Driven by a bronze nut that a press ram spins to and fro at up to 640 rpm, this gear passes 8.3 N m to the first idler of a tapping unit, which has 25 teeth of module 1.25 and stands 53.125 mm away. Counted from the floor of a greased cavity 80 mm across and 14 mm high, the idler's teeth lie at 2 to 12 mm; the nut offers a 37 mm shoulder at 2 mm and above it a seat of 34.03 mm with four flats 31.03 mm apart, and the inner ring of the upper bearing, 30 mm inside and 38 mm outside, begins at 14 mm. On each return stroke the nut presses the gear up against that ring with as much as 2.3 kN; 12 gears are needed a year.

The centre distance fixes the tooth count: 2 x 53.125/1.25 = 85 teeth in the pair, less the idler's 25, leaves 60. The gear is turned and hobbed from 16MnCr5, then case-hardened and ground for a hard tooth face over a tough core. The bore is wire-cut.

Teeth 10 mm wide match the idler's. The tooth force is 8,300/37.5 = 221 N, and with a form factor of 0.42 the root sees 221/(10 x 1.25 x 0.42) = 42 MPa, which is low for this steel. Tips at 77.5 mm clear the cavity wall by 1.25 mm.

Four flats in the bore carry the torque, and 0.03 mm of interference stops them from knocking as the drive reverses. A 37 mm hub stands 2 mm above the teeth, so the gear meets only the bearing's inner ring and the teeth stay clear of the cover. Even if the hub's end took the whole return thrust, it would see 2,300/224 = 10 MPa.

The part in FreeCAD (millimetres):

```python
"""Main gear."""

import math

import FreeCAD as App
import Part
from FreeCAD import Vector


def polar(radius, angle):
    return Vector(radius * math.cos(math.radians(angle)), radius * math.sin(math.radians(angle)), 0)


GEAR_SEAT_D = 34
GEAR_SEAT_FLATS = 31
GEAR_M = 1.25
GEAR_W = 10
GEAR_HUB = 2
BACKLASH = 0.1
MAIN_TEETH = 60
NUT_BEARING_SHOULDER = 37  # 6006
CAVITY_H = GEAR_W + 2 * GEAR_HUB


def gear_outline(teeth):
    """Involute teeth of 20 degrees, with a tooth on +x."""
    pitch_r = GEAR_M * teeth / 2
    base, root, tip = pitch_r * math.cos(math.radians(20)), pitch_r - 1.25 * GEAR_M, pitch_r + GEAR_M

    def involute(r):
        angle = math.acos(min(1, base / r))
        return math.tan(angle) - angle

    def flank(r, tooth, side):
        half = (math.pi * GEAR_M - BACKLASH) / 4 / pitch_r + involute(pitch_r) - involute(r)
        return polar(r, 360 * tooth / teeth + side * math.degrees(half))

    edges = []
    for k in range(teeth):
        rising = [flank(r, k, -1) for r in (root, pitch_r, tip)]
        falling = [flank(r, k, 1) for r in (tip, pitch_r, root)]
        edges += [
            Part.Arc(*rising).toShape(),
            Part.Arc(rising[-1], polar(tip, 360 * k / teeth), falling[0]).toShape(),
            Part.Arc(*falling).toShape(),
            Part.Arc(falling[-1], polar(root, 360 * (k + 0.5) / teeth), flank(root, (k + 1) % teeth, -1)).toShape(),
        ]
    return Part.Face(Part.Wire(edges))


def squared(d, flats, height):
    """A cylinder with four flats."""
    box = Part.makeBox(flats, flats, height, Vector(-flats / 2, -flats / 2, 0))
    return Part.makeCylinder(d / 2, height).common(box)


gear = gear_outline(MAIN_TEETH).extrude(Vector(0, 0, GEAR_W))
gear.translate(Vector(0, 0, GEAR_HUB))
hub = Part.makeCylinder(NUT_BEARING_SHOULDER / 2, CAVITY_H - GEAR_HUB, Vector(0, 0, GEAR_HUB))
gear = gear.fuse(hub).removeSplitter()
gear = gear.cut(squared(GEAR_SEAT_D, GEAR_SEAT_FLATS, CAVITY_H))

result = gear
Part.show(result)
```
